The deck is the backbone of a 1.3 kg balancing robot with four leg servos. 50 a year, used indoors.

Datum: midway between the hip axes, x forward, z up; in mm.

- Servos lie on their sides, upper faces at z 10, from x ±8 to ±48.3. Inner lugs rest at y ±63 (front) and ±47 (rear), with 3.9 tapping screws at x ±3.9, z ±5.
- Two cross bars, outer faces at x ±57, take M3 screws at z 0, y ±59 (front) and ±43 (rear). Over each screw the bar's top has a slot 3.3 wide, its floor at z 10.
- Battery 96 × 34 × 22, top at z 22, centred, held by a 12 wide strap. Leads rise beside it.
- Each leg's harness, two 2.6 mm cables, rises at x −3.9, y ±31.7. A cable tie 2.5 wide holds it to the deck at z 15.
- Above: a 120 × 152 cover on M3 posts at (±49, ±66) and (−7, 66). A circuit board on M3 screws at (45, −55), (−20, −55), (45, −25), (−45, 25), (36, 55), (−20, 55).
- A stalled servo puts 41 N on each lug pair; landing adds 51 N in all.

Everything hangs below one plane, so I print the deck in PETG with its top face on the bed. Hangers, columns and walls then rise without support, and 50 a year needs no mould.

The plate is 120 × 152 × 3 mm, its underside at z 24. A ledge and a rib come down to z 10 over each servo, so landing loads press on them and do not pull on screws. The rib continues to the hanger and keys the cross bar.

Two stepped columns take the inner lugs at their two widths, with 3.1 mm pilots 11.5 mm deep. The hangers are 16 × 3 mm and flare by 5 mm at the root.

M3 inserts sit in 4 mm holes. Bosses of 9 mm make the plate 7 mm deep there, enough for a 5 mm insert. Two openings of 15 × 16 mm start at the battery's sides and pass both strap and leads. Walls 2 mm thick stand 0.5 mm from the pack.

The model, in build123d:

```python
"""Deck. Origin midway between the hip axes. Four hangers take the cross bars, two stepped columns the servos' inner lugs.
Each servo lies against a ledge and a rib, which pass the robot's weight to it; the rib's other end keys the cross bar."""

from build123d import *

RIGHT, LEFT = -1, 1
FRONT, REAR = 1, -1
SIDES, ENDS = (RIGHT, LEFT), (FRONT, REAR)
HIPS = [(side, end) for side in SIDES for end in ENDS]
HIP_X = 18
M3_CLEAR = 3.4
M3_INSERT_D = 4
LUG_PILOT = 3.1
LUG_PILOT_L = 11.5
LEAD_IN, EDGE = 0.3, 0.5
SERVO_L = 40.3
SERVO_W = 20
SERVO_SHORT = 10
SERVO_MID = SERVO_L / 2 - SERVO_SHORT
LUG_PITCH = 48.5
LUG_SPREAD = 10
LUG_XS = (SERVO_MID - LUG_PITCH / 2, SERVO_MID + LUG_PITCH / 2)
SERVO_PLAY = 0.3
LUG_Y = {FRONT: 63, REAR: 47}  # the rear servos stand further in, so that the wheel runs between the lower links
DECK_L, DECK_W, DECK_T, DECK_RISE, CORNER_R = 120, 152, 3, 24, 1.5
HANGER_W, HANGER_T, HANGER_DROP, HANGER_FLARE, HANGER_INSET = 16, 3, 11, 5, 4
BLOCK_W = 14
BAR_X = DECK_L / 2 - HANGER_T
COLUMN_X = HIP_X - SERVO_SHORT - SERVO_PLAY
LEDGE_L = 3.5
LEDGE_W = 9
RIB_T = 3
OPENING_L, OPENING_Y = 15, (17, LUG_Y[REAR] - BLOCK_W)  # for the strap and the leads
TIE_W, TIE_T, TIE_Z, TIE_WEB = 2.5, 1, 15, 2
BOSS_D, BOSS_H = 9, 4
POSTS = [(x, y) for x in (-49, 49) for y in (-66, 66)] + [(-7, 66)]
BATTERY_W = 34
CRADLE_FROM, CRADLE_TO, CRADLE_H, CRADLE_T = 9, {FRONT: 34, REAR: 48}, {FRONT: 14, REAR: 24}, 2
BOARD_SCREWS = [(45, -55), (-20, -55), (45, -25), (-45, 25), (36, 55), (-20, 55)]
UNDER_TOP = (Align.CENTER, Align.CENTER, Align.MAX)


def slab(x0, x1, y0, y1, z0, z1, mode=Mode.ADD):
    """A box between its limits, in the part that is being built."""
    corner = Pos((x0 + x1) / 2, (y0 + y1) / 2, (z0 + z1) / 2)
    add(corner * Box(abs(x1 - x0), abs(y1 - y0), abs(z1 - z0), mode=Mode.PRIVATE), mode=mode)


def hanger_y(end):
    return LUG_Y[end] - HANGER_INSET


top = DECK_RISE + DECK_T
with BuildPart() as deck:
    with BuildSketch(Plane.XY.offset(DECK_RISE)):
        RectangleRounded(DECK_L, DECK_W, CORNER_R)
        with Locations(*[(0, side * sum(OPENING_Y) / 2) for side in SIDES]):
            RectangleRounded(OPENING_L, OPENING_Y[1] - OPENING_Y[0], 1, mode=Mode.SUBTRACT)
    extrude(amount=DECK_T)

    w, r, foot = HANGER_W / 2, HANGER_FLARE, HANGER_W / 2 - HANGER_DROP
    for side, end in HIPS:
        y = side * hanger_y(end)
        with BuildSketch(Plane.YZ.offset(end * BAR_X)):
            with BuildLine():
                RadiusArc((y - w - r, DECK_RISE), (y - w, DECK_RISE - r), r)
                Line((y - w, DECK_RISE - r), (y - w, foot))
                ThreePointArc((y - w, foot), (y, -HANGER_DROP), (y + w, foot))
                Line((y + w, foot), (y + w, DECK_RISE - r))
                RadiusArc((y + w, DECK_RISE - r), (y + w + r, DECK_RISE), r)
                Line((y + w + r, DECK_RISE), (y - w - r, DECK_RISE))
            make_face()
            with Locations((y, 0)):
                Circle(M3_CLEAR / 2, mode=Mode.SUBTRACT)
        extrude(amount=HANGER_T, dir=(end, 0, 0))
        with BuildSketch(Plane.YZ.offset(end * BAR_X)) as rib:
            with Locations((y, DECK_RISE)):
                Rectangle(RIB_T, DECK_RISE - SERVO_W / 2, align=(Align.CENTER, Align.MAX))
            chamfer(rib.vertices().group_by(Axis.Y)[0], LEAD_IN)
        extrude(amount=BAR_X - (HIP_X + SERVO_L - SERVO_SHORT - LEDGE_L), dir=(-end, 0, 0))
        slab(end * COLUMN_X, end * (COLUMN_X + LEDGE_L), side * LUG_Y[end], side * (LUG_Y[end] - LEDGE_W), SERVO_W / 2, DECK_RISE)

    front, rear, x = LUG_Y[FRONT], LUG_Y[REAR], COLUMN_X
    section = [(-x, rear - BLOCK_W), (0, rear - BLOCK_W), (0, rear - 3), (x, rear + 2.5), (x, front), (0, front), (0, rear), (-x, rear)]
    for side in SIDES:
        with BuildSketch(Plane.XY.offset(-HANGER_DROP)):
            Polygon(*[(u, side * v) for u, v in section[::side]], align=None)
        extrude(amount=HANGER_DROP + DECK_RISE)
        with BuildSketch(Plane.XZ.offset(-side * front)):  # gusset over the rear lug
            Polygon((0, SERVO_W / 2), (0, DECK_RISE), (-x, DECK_RISE), (-x, SERVO_W / 2 + x), align=None)
        extrude(amount=front - rear, dir=(0, -side, 0))
        y, w = OPENING_Y[1] + TIE_WEB, TIE_W / 2 + 0.25
        slab(-x, 0, side * y, side * (y + TIE_T + 0.5), TIE_Z - w, TIE_Z + w, Mode.SUBTRACT)  # for the harness's tie
    for side, end in HIPS:
        with Locations(*[Pos(end * (HIP_X + LUG_XS[0]), side * LUG_Y[end], z * LUG_SPREAD / 2) * Rot(-side * 90, 0, 0) for z in (-1, 1)]):
            Hole(LUG_PILOT / 2, LUG_PILOT_L)

    for side, end in HIPS:  # the battery's cradle, whose rear walls also screen it from the servos
        with BuildSketch(Plane.YZ.offset(end * CRADLE_FROM)) as wall:
            with Locations((side * (BATTERY_W / 2 + 0.5 + CRADLE_T / 2), DECK_RISE)):
                Rectangle(CRADLE_T, CRADLE_H[end], align=(Align.CENTER, Align.MAX))
            chamfer(wall.vertices().group_by(Axis.Y)[0], EDGE)
        extrude(amount=CRADLE_TO[end] - CRADLE_FROM, dir=(end, 0, 0))
    with Locations(*[(x, y, DECK_RISE) for x, y in POSTS + BOARD_SCREWS]):
        Cylinder(BOSS_D / 2, BOSS_H, align=UNDER_TOP)
    with Locations(*[(x, y, top) for x, y in POSTS + BOARD_SCREWS]):
        Hole(M3_INSERT_D / 2, DECK_T + BOSS_H)

result = deck.part
```
